A drone's tank and battery tray hang between four round legs, and this fitting ties them to a leg.
- Leg: 20 mm across, plain, with no holes to locate on. The fitting slides on from the leg's end and must stay where it is set.
- Tank or tray: a flat face parallel to the leg, 13.5 mm from its axis, with an M4 thread square to that face, 21 mm to one side of the axis.
- The same fitting serves left and right, tank and tray.
- Load: 170 N along the leg in a hard landing with a full tank.
- Wet, with fertiliser dust.
- The fitters want few screws.
- 800 a year.

The M4 thread that holds the tank can also grip the leg, and that saves a screw. So the clamp is a ring with one ear, slit lengthwise, and the screw passes through both halves of the ear into the tank or tray. Tightening it narrows the 1.2 mm slit until the ring grips the leg, and pulls the flat face home.

1 kN in the screw presses the leg with at least as much on each side. At a friction of 0.15 that holds 2 × 150 = 300 N, against the 170 N needed.

The ring is 27 mm across, about 3.5 mm thick round the leg, and 14 mm high. The whole outline is one profile, milled in 6061-T6, so turning the piece over gives the other hand. Both mouths of the 20.1 mm bore have 0.5 mm chamfers to start it on the leg.

CAD program (CadQuery, mm):

```python
"""Tank clamp."""

import math
import cadquery as cq

CLEAR = {3: 3.4, 4: 4.5, 5: 5.5}
LEAD_IN = 0.5
SLIP = 0.1  # play of the leg in the open clamp, on the diameter
SLIT_W = 1.2
LEG_D = 20
CLIP_R, CLIP_H, CLIP_EAR, CLIP_EAR_T, CLIP_SCREW_X, CLIP_SLIT_Y = 13.5, 14, 28, 13, 21, -6
CLIP_FILLET = 3.1


def make_tank_clamp():
    """A slit ring round the leg (z); one screw draws it tight and holds the tank or the battery tray, which lies toward -y."""
    ear_top = CLIP_EAR_T - CLIP_R
    # centre of the fillet between the ring and the top of the ear
    fillet_y = ear_top + CLIP_FILLET
    fillet_x = math.sqrt((CLIP_R + CLIP_FILLET) ** 2 - fillet_y**2)
    k = CLIP_R / (CLIP_R + CLIP_FILLET)

    body = (
        cq.Workplane("XY")
        .moveTo(0, -CLIP_R)
        .lineTo(CLIP_EAR, -CLIP_R)
        .lineTo(CLIP_EAR, ear_top)
        .lineTo(fillet_x, ear_top)
        .tangentArcPoint((fillet_x * k, fillet_y * k), relative=False)
        .threePointArc((-CLIP_R, 0), (0, -CLIP_R))
        .close()
        .moveTo(0, 0)
        .circle((LEG_D + SLIP) / 2)
        .extrude(CLIP_H / 2, both=True)
    )
    # both mouths of the bore; its radius lies between the fillet's and the ring's
    body = body.edges("%CIRCLE").edges(cq.selectors.RadiusNthSelector(1)).chamfer(LEAD_IN)

    slit = (
        cq.Workplane("XY")
        .box(CLIP_EAR, SLIT_W, CLIP_H, centered=(False, True, True))
        .translate((0, CLIP_SLIT_Y, 0))
    )
    screw = (
        cq.Workplane("XZ")
        .center(CLIP_SCREW_X, 0)
        .circle(CLEAR[4] / 2)
        .extrude(CLIP_EAR, both=True)
    )
    return body.cut(slit).cut(screw)


result = make_tank_clamp()
```
